Design the removable support for the pinion that links two racks in a gripper. Origin on the pinion axis at the gripper's base, X along the racks, Z up; mm.
- Housing: seat facing down at Z 3.5, 10.5 wide with round ends, M3 threads at X ±8. Pocket above it, up to Z 13: oblong, 9.575 wide, end centres 3.4 from the axis on a line 110° to X.
- Nothing, button heads (1.65 high) included, may stand below Z 0.
- Pinion: 9.3 across, on a 0.5 shim lying at Z 8.5, turning on a 3 m6 × 10 pin whose top is at Z 13.9. Side load 322 N at Z 11.
- Racks: backs at Y ±6.4, Z 9 to 13. They slide 24 and are pushed outward with 59 N, so they need backing opposite the pinion.
- Greased; 600 a year.

One piece holds the pin and backs the racks, so the distance between pinion and backing is set within one part. Hardened racks slide on it, hence phosphor bronze. Pilot, cheeks and pin bore are milled in one holding.

The oblong pilot fits the pocket with 0.04 mm of play. At each end a cheek 6 mm long stands at Y ±6.42, 0.02 mm behind the rack. About 3.5 mm of its height bears, so the pressure is 59/(6 × 3.5) = 2.8 MPa. The cheeks end at Z 12.8, inside the pocket.

The pin is pressed in 4.6 mm deep. Between the lead-ins it bears over 3.8 mm, and the 322 N act 4.7 mm above the middle of that length, so the hole's mouth sees 322/(3 × 3.8) × (1 + 6 × 4.7/3.8) = 240 MPa; this is the most heavily loaded spot. Cast phosphor bronze yields at about 150 MPa, so the part must be milled from hard-drawn bar with a proof stress of at least 300 MPa. The pilot drill runs right through, so the pin can be punched out.

The flange is 1.5 mm thick, which leaves the screw heads 0.35 mm above the base.

CAD program (CadQuery, mm):

```python
"""Pinion carrier. Its z = 0 is the flange's upper face, which meets the housing's seat at Z 3.5 of the brief."""

import math
import cadquery as cq

EDGE = 0.3
PLAY = 0.04
PIN_PRESS = 0.02
COAT = 0.025  # hard anodising; half of it grows outward, so a bore or slot closes by this much
ONE_COAT_PLAY = PLAY + COAT
M2 = 2
M2_5 = 2.5
M3 = 3
CLEARANCE = {M2: 2.2, M2_5: 2.7, M3: 3.4}  # ISO 273 holes
REAM_STOCK = 0.2
HOUSING_W = 24
FLOOR_Z = 8.5
PIN_D = 3
PIN_DEPTH = 4.6
CARRIER_W, CARRIER_REACH, CARRIER_ANGLE = 9.6, 3.4, 110  # its oblong pilot lies askew, to pass two screw heads in the housing's base
CARRIER_END_X = CARRIER_REACH * math.cos(math.radians(CARRIER_ANGLE))  # centre of the pilot's rear end
CARRIER_Z = 3.5
FLANGE_W, FLANGE_T, CARRIER_SCREW_X = 10, 1.5, 8
CARRIER_L = FLOOR_Z - CARRIER_Z
RACK_BACK_Y = -6.4
CHEEK_L, CHEEK_H = 6, 4.3  # two cheeks of the carrier back the racks opposite the mesh
CHEEK_Y = PLAY / 2 - RACK_BACK_Y
SIDES = (1, -1)


def pilot_size(d):
    """The drill that goes before a reamer."""
    return round(d - REAM_STOCK, 1)


flange = (
    cq.Workplane("XY")
    .slot2D(2 * CARRIER_SCREW_X + FLANGE_W, FLANGE_W)
    .pushPoints([(side * CARRIER_SCREW_X, 0) for side in SIDES])
    .circle(CLEARANCE[M3] / 2)
    .extrude(-FLANGE_T)
)

pilot_w = CARRIER_W - ONE_COAT_PLAY
pilot = (
    cq.Workplane("XY")
    .slot2D(2 * CARRIER_REACH + pilot_w, pilot_w, CARRIER_ANGLE)
    .extrude(CARRIER_L + CHEEK_H)
    .faces(">Z")
    .edges()
    .chamfer(EDGE)
)

# The way of racks and pinion, flared at the top, leaves a cheek at each end of the pilot
top = CARRIER_L + CHEEK_H
way = (
    cq.Workplane("YZ")
    .polyline(
        [
            (-CHEEK_Y, CARRIER_L),
            (CHEEK_Y, CARRIER_L),
            (CHEEK_Y, top - EDGE),
            (CHEEK_Y + EDGE, top),
            (-CHEEK_Y - EDGE, top),
            (-CHEEK_Y, top - EDGE),
        ]
    )
    .close()
    .extrude(CARRIER_W, both=True)
)
cheek_sides = (
    cq.Workplane("XY", origin=(0, 0, CARRIER_L))
    .rect(HOUSING_W, HOUSING_W)
    .pushPoints([(side * CARRIER_END_X, side * CHEEK_Y) for side in SIDES])
    .rect(CHEEK_L, CHEEK_L)
    .extrude(CHEEK_H)
)

# Countersunk reamed hole for the pin, its pilot hole drilled through
pin_hole_d = PIN_D - PIN_PRESS
carrier = (
    flange.union(pilot)
    .cut(way)
    .cut(cheek_sides)
    .copyWorkplane(cq.Workplane("XY", origin=(0, 0, CARRIER_L)))
    .pushPoints([(0, 0)])
    .cskHole(pin_hole_d, pin_hole_d + 2 * EDGE, 90, depth=PIN_DEPTH)
    .pushPoints([(0, 0)])
    .hole(pilot_size(pin_hole_d))
)

result = carrier
```
